Each folding arm of a mini quadcopter is split level into two halves. This upper half covers the leads, caps the motor and holds the arm open or folded. Datum: the pivot axis, with heights from the split.

- Hinge: a 3.4 mm boss. The fixed ABS lug above has its underside at +2.3, with 45° dimples 0.55 deep at 2.8 mm radius, 3° past each end of the swing. A fixed wall 2.92 mm from the pivot stops the open arm.
- The arm must bear 10 mN·m before it leaves a dimple, also in damp air.
- Motor: axis at 19 mm, can 7 mm in diameter with its top at +5.4, shaft upward.
- Lower half: beam 5.8 mm wide; holes of 1.06 mm at 8.6 and 11.8 mm, ±1.75 off centre; a barb 2 mm wide reaching 24.1 mm from the pivot, its underside at -2.55. A hub of 4.9 mm rises to +1.15, or +0.6 on the centre line.
- Two 0.6 mm leads run from motor to hinge.
- 800,000 a year; no mould slides if possible.

Two springs decide the material: a detent and a snap. PA6 bends by a few per cent without cracking, so both are moulded into the part.

Two slits free a tongue in the roof, 3.1 mm wide, tapering from 0.95 to 0.55 mm at its bump. The bump is 0.75 mm high and bends the tongue 0.55 mm on its way out. It bends like an even strip of 0.83 mm, so moist PA6 at 1,000 MPa gives 2.9 N. At 2.8 mm radius the 45° flank turns this into 2.9 x 2.8 = 8.1 mN·m without friction, and 8.1 x 1.2 / 0.8 = 12 mN·m at a friction of 0.2. To bear 10 mN·m the detent needs a friction of a little over 0.1. Ungreased PA6 on ABS has about 0.2, so the arm holds; grease could bring it below 0.1, so the hinge gets none.

At the motor, a loop with legs 0.7 mm thick and about 5.7 mm long hangs over the barb. Moving 0.7 mm strains them 3 x 0.7 x 0.7 / (2 x 5.7²) = 2.3 %. Four 1.1 mm pins press into the 1.06 mm holes, so the halves bend together.

The cap centres the can with a cone and grips it with four crush ribs. The leads have a duct 4.2 x 1.15 mm.

The part in CadQuery (millimetres):

```python
"""Arm top. The pivot axis is at x = y = 0, and the split lies at z = 19.4."""

import math
import cadquery as cq

ARM_LENGTH = 19
GAP = 0.1
DRAFT = 1
SEAM = 19.4
PIVOT_BORE = 3.7
LEAD_IN = 0.3
SLIT = 0.5
ARM_HALF, ARM_LOW, ARM_HIGH, ARM_WALL, ARM_ROUND = 2.9, 17.7, 21.5, 0.8, 0.4
ARM_ROOF = 0.95
ARM_WALL_START, ARM_WALL_NOSE = 3.2, 0.7  # the leads leave between the hub and the rounded end of a wall
ARM_PINS = [(8.6, 1.75), (11.8, 1.75)]
ARM_PIN_D = 1.1
TONGUE_HALF, TONGUE_ROOT = 1.55, 7.2
TONGUE_TIP_T, BUMP_AT, BUMP_D, BUMP_H = 0.55, 2.8, 0.3, 0.75
CAP_D, CAP_TOP, CAP_HOLE_D = 8.7, 25.6, 5
RIB_X, RIB_HALF = 13.8, 1.7
CHANNEL_HALF = 0.8
LOOP_LOW, LOOP_BAR, LOOP_ROOT, LOOP_TOP, LOOP_NOTCH = 15.9, 16.7, 22.4, 24, 2.4
LOOP_IN = 4.4
LOOP_T = 0.7
LOOP_HALF = 1.1
GATE_FLAT = 0.2  # at the back of each eye, so that the gate's scar clears the hinge's stop wall
MOTOR_D = 7
MOTOR_BORE, CAP_CONE = 7.15, 0.24  # a cone in the cap centres the motor's top
CRUSH_ANGLES, CRUSH_D, CRUSH_TIGHT, CRUSH_LENGTH = (60, 152, 208, 300), 0.7, 0.2, 2.8  # ribs that grip the motor's head, tight on the diameter


def lean(height, degrees=DRAFT):
    return abs(height) * math.tan(math.radians(degrees))


def across(profile, y0, y1):
    """A side profile of (x, z) points, drawn across from y0 to y1."""
    return cq.Workplane("XZ", origin=(0, y0, 0)).polyline(profile).close().extrude(y0 - y1)


def posts(places, d, z_wide, z_narrow, draft=0):
    """Round posts, or cored holes, of diameter d at z_narrow, which widen toward z_wide."""
    height = abs(z_wide - z_narrow)
    start, toward = cq.Vector(0, 0, 0), cq.Vector(0, 0, z_wide - z_narrow)
    if draft:
        post = cq.Solid.makeCone(d / 2, d / 2 + lean(height, draft), height, start, toward)
    else:
        post = cq.Solid.makeCylinder(d / 2, height, start, toward)
    return (
        cq.Workplane("XY", origin=(0, 0, z_narrow))
        .pushPoints(places)
        .eachpoint(lambda loc: post.moved(loc), True)
    )


POD = [(ARM_LENGTH, 0)]

# half the arm's beam, with its eye round the pivot
flat = GATE_FLAT - ARM_HALF
corner = math.sqrt(ARM_HALF**2 - flat**2)
diagonal = ARM_HALF * math.sqrt(0.5)
beam = (
    cq.Workplane("XY", origin=(0, 0, SEAM))
    .moveTo(0, -ARM_HALF)
    .lineTo(ARM_LENGTH, -ARM_HALF)
    .lineTo(ARM_LENGTH, ARM_HALF)
    .lineTo(0, ARM_HALF)
    .threePointArc((-diagonal, diagonal), (flat, corner))
    .lineTo(flat, -corner)
    .threePointArc((-diagonal, -diagonal), (0, -ARM_HALF))
    .close()
    .extrude(ARM_HIGH - SEAM)
    .faces(">Z")
    .edges()
    .fillet(ARM_ROUND)
    .cut(posts([(0, 0)], PIVOT_BORE, SEAM, ARM_HIGH))
)

# the leads' way under the roof of the upper half; it is open all round the hub
wall_inner = ARM_HALF - ARM_WALL
arm_duct = (
    cq.Workplane("XY", origin=(0, 0, SEAM))
    .moveTo(-4, 0)
    .lineTo(-4, 4)
    .lineTo(ARM_WALL_START, 4)
    .lineTo(ARM_WALL_START, wall_inner + ARM_WALL_NOSE)
    .tangentArcPoint((ARM_WALL_NOSE, -ARM_WALL_NOSE))
    .lineTo(RIB_X, wall_inner)
    .lineTo(RIB_X, CHANNEL_HALF)
    .lineTo(ARM_LENGTH, CHANNEL_HALF)
    .lineTo(ARM_LENGTH, 0)
    .mirrorX()
    .extrude(ARM_HIGH - ARM_ROOF - SEAM)
)

# the cap, with the rib that joins it to the beam
cap_height = CAP_TOP - SEAM
rib_length, rib_width, rib_round = ARM_LENGTH - RIB_X, 2 * RIB_HALF + 1, 1.2
rib_lean = lean(cap_height, 2)
rib_foot = cq.Sketch().rect(rib_length, rib_width).vertices().fillet(rib_round)
rib_head = (
    cq.Sketch()
    .rect(rib_length - 2 * rib_lean, rib_width - 2 * rib_lean)
    .vertices()
    .fillet(rib_round - rib_lean)
)
rib = (
    cq.Workplane("XY", origin=((RIB_X + ARM_LENGTH) / 2, 0, SEAM))
    .placeSketch(rib_foot, rib_head.moved(cq.Location(cq.Vector(0, 0, cap_height))))
    .loft(ruled=True)
)
cap = (
    posts(POD, CAP_D - 2 * lean(cap_height, 0.6), SEAM, CAP_TOP, 0.6)
    .union(rib)
    .faces(">Z")
    .edges()
    .chamfer(0.3)
)
arm = cap.union(beam)

# the snap loop that hangs over the sleeve's barb; a notch behind it frees its legs
root, inner, reach = ARM_LENGTH + MOTOR_BORE / 2, ARM_LENGTH + LOOP_IN, ARM_LENGTH + LOOP_IN + LOOP_T
notch_lean = lean(LOOP_ROOT - SEAM)
notch = (
    cq.Workplane("XY", origin=((ARM_LENGTH + reach) / 2, 0, SEAM))
    .rect(reach - ARM_LENGTH + 2 * notch_lean, 2 * (LOOP_NOTCH + notch_lean))
    .workplane(offset=LOOP_ROOT - SEAM)
    .rect(reach - ARM_LENGTH, 2 * LOOP_NOTCH)
    .loft(ruled=True)
)
arm = arm.cut(notch)
leg = [
    (root, LOOP_ROOT),
    (inner - 0.05, LOOP_ROOT),
    (inner + 0.03, LOOP_LOW),
    (reach, LOOP_LOW),
    (reach + 0.05, SEAM),
    (reach - 0.05, LOOP_ROOT + 0.3),
    (root + 0.2, LOOP_TOP),
    (root, LOOP_TOP),
]
for side in (1, -1):
    arm = arm.union(across(leg, side * LOOP_HALF, side * (LOOP_HALF + ARM_WALL)))
bar = [(inner + 0.02, LOOP_BAR), (inner + 0.03, LOOP_LOW), (reach, LOOP_LOW), (reach, LOOP_BAR)]
arm = arm.union(across(bar, -LOOP_HALF, LOOP_HALF)).cut(arm_duct)

pins = ARM_PINS + [(x, -y) for x, y in ARM_PINS]
pin_end = ARM_LOW + GAP
arm = arm.union(posts(pins, ARM_PIN_D, ARM_HIGH - ARM_ROOF, pin_end + LEAD_IN))
arm = arm.union(posts(pins, ARM_PIN_D - 2 * lean(LEAD_IN, 30), pin_end + LEAD_IN, pin_end, 30))

roof = CAP_TOP - ARM_WALL
arm = (
    arm.cut(posts(POD, MOTOR_BORE, SEAM, roof - CAP_CONE, 0.6))
    .cut(posts(POD, MOTOR_BORE - 2 * CAP_CONE, roof - CAP_CONE, roof, 45))
    .cut(posts(POD, CAP_HOLE_D, CAP_TOP, roof, 3))
)

# four ribs that grip the motor, each with a lead-in at its free end
out = (MOTOR_D - CRUSH_TIGHT + CRUSH_D) / 2
crush_places = [
    (ARM_LENGTH + out * math.cos(math.radians(a)), out * math.sin(math.radians(a))) for a in CRUSH_ANGLES
]
crush_end = roof - CRUSH_LENGTH / 2
arm = arm.union(posts(crush_places, CRUSH_D, roof, crush_end))
arm = arm.union(posts(crush_places, CRUSH_D - 2 * lean(1, 15), crush_end, crush_end - 1, 15))

# the detent tongue tapers to its bump, which is drawn unbent, into the flank of its dimple
slit_y = TONGUE_HALF + SLIT / 2
slits = (
    cq.Workplane("XY", origin=(0, 0, SEAM))
    .pushPoints([(TONGUE_ROOT / 2, slit_y), (TONGUE_ROOT / 2, -slit_y)])
    .rect(TONGUE_ROOT, SLIT)
    .extrude(ARM_HIGH - SEAM)
)
tongue_end = (
    cq.Workplane("XY", origin=(PIVOT_BORE / 4, 0, SEAM))
    .rect(PIVOT_BORE / 2, 2 * TONGUE_HALF)
    .extrude(ARM_HIGH - SEAM)
)
under_tongue = [
    (0, SEAM),
    (TONGUE_ROOT, SEAM),
    (TONGUE_ROOT, ARM_HIGH - ARM_ROOF),
    (BUMP_AT, ARM_HIGH - TONGUE_TIP_T),
    (0, ARM_HIGH - TONGUE_TIP_T),
]
arm = (
    arm.cut(slits)
    .cut(tongue_end)
    .cut(across(under_tongue, -TONGUE_HALF, TONGUE_HALF))
    .union(posts([(BUMP_AT, 0)], BUMP_D, ARM_HIGH, ARM_HIGH + BUMP_H, 45))
)

result = arm
```
